In a glass solar panel, cells are soldered into strings. At one end of each string, sixteen equal conductors link the rear face of the last cell to a collecting ribbon. Design one of them. Lengths are from the cell's edge.
- The cell is 91 mm long, 0.13 mm thick and brittle. Current must be gathered along most of its length.
- The ribbon starts 2 mm beyond the edge. The joint is on its front face, which is level with the cell's front face.
- Some ribbons are 6 mm wide and take opposing conductors from both sides, end to end.
- Front glass lies 0.5 mm before the cell's middle plane, and enamelled rear glass 0.45 mm behind it. Soft film fills the space.
- The sixteen share 7.15 A, or a quarter more with light from behind.
- −40 to 85 °C for 30 years.
- 192,000,000 a year.

This conductor starts behind the cell and ends in front of the ribbon, so it must step forward by the cell's thickness plus its own: 0.13 + 0.3 = 0.43 mm. An S-bend of 1 mm radius does this in 1.24 mm. In the 2 mm gap that leaves 0.38 mm of straight wire at each side, so the bend doesn't press on the brittle edge.

I use soft copper wire, coated with tin for soldering and bent from the coil. It is 0.3 mm thick. At 0.4 mm it would reach 0.465 mm behind the cell's middle plane and touch the enamel at 0.45 mm.

It lies on 86 mm of the cell. Its resistance there is 0.0172 × 0.086 / 0.071 = 0.021 Ω. As the current builds up evenly along it, the loss is 0.45² × 0.021 / 3 = 1.4 mW. The other end laps the ribbon by 2.8 mm, so two opposing wires fit on 6 mm with 0.4 mm between them.

The part in FreeCAD (millimetres):

```python
"""End wire.

y = 0 is the middle of the gap, 1 mm beyond the cell's edge; the cell lies toward -y.
z = 0 is the cell's middle plane, and z points to the front glass.
"""

import math
import FreeCAD as App
import Part
from FreeCAD import Vector

CELL_T = 0.13
CELL_GAP = 2
WIRE_D, WIRE_R, ON_CELL, ON_RIBBON = 0.3, 1, 86, 2.8
WIRE_Z = (CELL_T + WIRE_D) / 2
JOG_ANGLE = math.degrees(math.acos(1 - WIRE_Z / WIRE_R))
JOG = WIRE_R * math.sin(math.radians(JOG_ANGLE))  # half the length of the S-bend
WIRE_START = -ON_CELL - CELL_GAP / 2
lap = ON_RIBBON

start = Vector(0, WIRE_START, -WIRE_Z)
jog_start = Vector(0, -JOG, -WIRE_Z)
jog_end = Vector(0, JOG, WIRE_Z)
end = Vector(0, CELL_GAP / 2 + lap, WIRE_Z)

half = math.radians(JOG_ANGLE / 2)
arc_mid = jog_start + Vector(0, WIRE_R * math.sin(half), WIRE_R * (1 - math.cos(half)))

path = Part.Wire([
    Part.LineSegment(start, jog_start).toShape(),
    Part.Arc(jog_start, arc_mid, Vector(0, 0, 0)).toShape(),
    Part.Arc(Vector(0, 0, 0), -arc_mid, jog_end).toShape(),
    Part.LineSegment(jog_end, end).toShape(),
])
profile = Part.Wire([Part.Circle(start, Vector(0, 1, 0), WIRE_D / 2).toShape()])

result = path.makePipeShell([profile], True, False)
Part.show(result)
```
